Between a robot's wrist body and its last reducer sits this part, which also carries the motor and keeps the reducer's grease in. The datum is the body's front face on the tool axis; the body has M5 threads at X ±46, Y ±43 and 6 mm dowels at X ±46, and the part may be 118 mm in X and 108 mm in Y. From behind, a 40 mm motor seats on the datum plane (30 mm pilot, two M4 on 46 mm). The reducer seats 23 mm ahead of it, with a 70 mm spigot 14 mm deep, a 100 mm flange and eight M4 on 89 mm. A key must reach a small set screw on the motor shaft, 5.4 mm ahead of the datum, from the side. Hard stops bring 74 N m; 300 a year.

Motor and reducer must share one axis, so both pilots belong in one solid piece. I mill it from 6061-T6, light enough for the end of an arm. A base 112 x 104 x 10 mm carries the body's screws, and a round hub 100 mm across rises to the reducer's seat at 23 mm.

The spigot's bore is 15 mm deep, which leaves an 8 mm floor. The motor's 30 mm pilot bore runs through it, and the M4 threads have the floor's full depth. A recess 1.6 mm deep round each pilot takes an O-ring of 2 mm cord against grease. The M4 threads open into the grease outside the motor's O-ring, so their screws go in with thread lock to seal them, and so does the M5 that closes the key's hole.

Two blind dowel holes set the tool axis on the body, so the four sunk M5 only clamp. They are 86 mm apart, and 74 N m pulls two of them with about 430 N each.

A 3.4 mm hole through the floor from one side lets the key in. Its mouth is tapped M5 for a screw that closes it.

CAD program (FreeCAD, mm):

```python
"""Wrist plate.

Z runs forward along the tool axis (axis 6) from the reducer's seat; the datum, the body's front face, is at Z = -23.
"""

import math
import FreeCAD as App
import Part
from FreeCAD import Vector

CENTRE = ((0, 0),)
PITCH = {3: 0.5, 4: 0.7, 5: 0.8, 6: 1, 8: 1.25, 10: 1.5, 12: 1.75}  # ISO 261 coarse
CLEARANCE = {3: 3.4, 4: 4.5, 5: 5.5, 6: 6.6, 8: 9, 10: 11, 12: 13.5, 16: 18}  # ISO 273
COUNTERBORE = {3: 6.5, 4: 8, 5: 10, 6: 11, 8: 15, 10: 18, 12: 20}
FIT = 0.04
LEAD_IN = 0.5
PIN = 6
PIN_HALF = 6.2


def polar(r, angle):
    return r * math.cos(math.radians(angle)), r * math.sin(math.radians(angle))


def ring(circle, count, start=0):
    return tuple(polar(circle / 2, start + 360 * k / count) for k in range(count))


def corners(x, y):
    return (x, y), (-x, y), (-x, -y), (x, -y)


def drill_depth(d, reach, through=0):
    """Depth of a tapped hole; through is the wall that the thread runs right through."""
    pitch = PITCH[d]
    thread_depth = through + 2.5 * pitch if through else math.ceil(reach + 2 * pitch)
    return math.ceil(thread_depth + 2 * pitch)


def rod(d, start, end, spots=CENTRE):
    return [Part.makeCylinder(d / 2, end - start, Vector(x, y, start)) for x, y in spots]


def rod_y(d, start, end, z):
    return [Part.makeCylinder(d / 2, end - start, Vector(0, start, z), Vector(0, 1, 0))]


FLANGE_X = 160  # wrist centre to the tool face
SERVO_40_PILOT = 30
SERVO_40_CIRCLE = 46
SERVO_40_SCREW = 4
SERVO_40_SHAFT = 8
REDUCER_6_OUTSIDE = 100
REDUCER_6_PILOT = 70
REDUCER_6_DEPTH = 14  # of the pilot, below the seat
CORD_ROOM = 5.4
CORD_DEPTH = 1.6
WRIST_FRONT = 80
WRIST_PLATE = (112, 104)
WRIST_PLATE_THICK = 10
AXIS_6 = FLANGE_X - 57
MOTOR_6 = WRIST_FRONT - AXIS_6  # in the frame of axis 6
WRIST_DOWELS = ((46, 0), (-46, 0))  # they set axis 6 on the wrist centre
WRIST_PLATE_SCREWS = corners(46, 43)
SCREW_SEAT = MOTOR_6 + 4.5
HUB_SCREW_Y = (SERVO_40_SHAFT - FIT / 2) / 2 + 3  # bears on motor 6's shaft
HUB_SCREW_Z = MOTOR_6 + 5.4
HUB_ACCESS = WRIST_PLATE[1] / 2  # closes the key's way to it

seat_floor = -(REDUCER_6_DEPTH + 1)
key_start = HUB_SCREW_Y + 6
WRIST_PLATE_CUTS = {
    "reducer 6 seat": rod(REDUCER_6_PILOT, seat_floor, -CORD_DEPTH),
    "reducer 6 lead-in": [Part.makeCone(REDUCER_6_PILOT / 2 - LEAD_IN, REDUCER_6_PILOT / 2 + LEAD_IN, 2 * LEAD_IN,
                                        Vector(0, 0, -CORD_DEPTH - 2 * LEAD_IN))],
    "reducer 6 O-ring": rod(REDUCER_6_PILOT + CORD_ROOM, -CORD_DEPTH, 0),
    "motor 6 O-ring": rod(SERVO_40_PILOT + CORD_ROOM, MOTOR_6, MOTOR_6 + CORD_DEPTH),
    "dowels": rod(PIN, MOTOR_6, MOTOR_6 + PIN_HALF, WRIST_DOWELS),
    "motor 6 pilot": rod(SERVO_40_PILOT, MOTOR_6 - 1, MOTOR_6 + 8),
    "key way": rod_y(CLEARANCE[3], key_start, key_start + 39, HUB_SCREW_Z),
    "plate screws": rod(CLEARANCE[5], MOTOR_6, SCREW_SEAT, WRIST_PLATE_SCREWS),
    "plate screw heads": rod(COUNTERBORE[5], SCREW_SEAT, SCREW_SEAT + 5.5, WRIST_PLATE_SCREWS),
    "case 6 screws": rod(4, -drill_depth(4, 12 - 3.8), 0, ring(89, 8, 22.5)),
    "motor 6 screws": rod(SERVO_40_SCREW, MOTOR_6, MOTOR_6 + drill_depth(SERVO_40_SCREW, 7, through=8),
                          ring(SERVO_40_CIRCLE, 2, -45)),
    "hub access": rod_y(5, HUB_ACCESS - drill_depth(5, 8), HUB_ACCESS, HUB_SCREW_Z),
}

back = MOTOR_6
length, width = WRIST_PLATE
plate = Part.makeBox(length, width, WRIST_PLATE_THICK, Vector(-length / 2, -width / 2, back))
plate = plate.makeFillet(8, [e for e in plate.Edges if e.BoundBox.ZLength > WRIST_PLATE_THICK / 2])
plate = plate.fuse(rod(REDUCER_6_OUTSIDE, back, 0)[0]).removeSplitter()
for cuts in WRIST_PLATE_CUTS.values():
    for cut in cuts:
        plate = plate.cut(cut)

result = plate.removeSplitter()
Part.show(result)
```
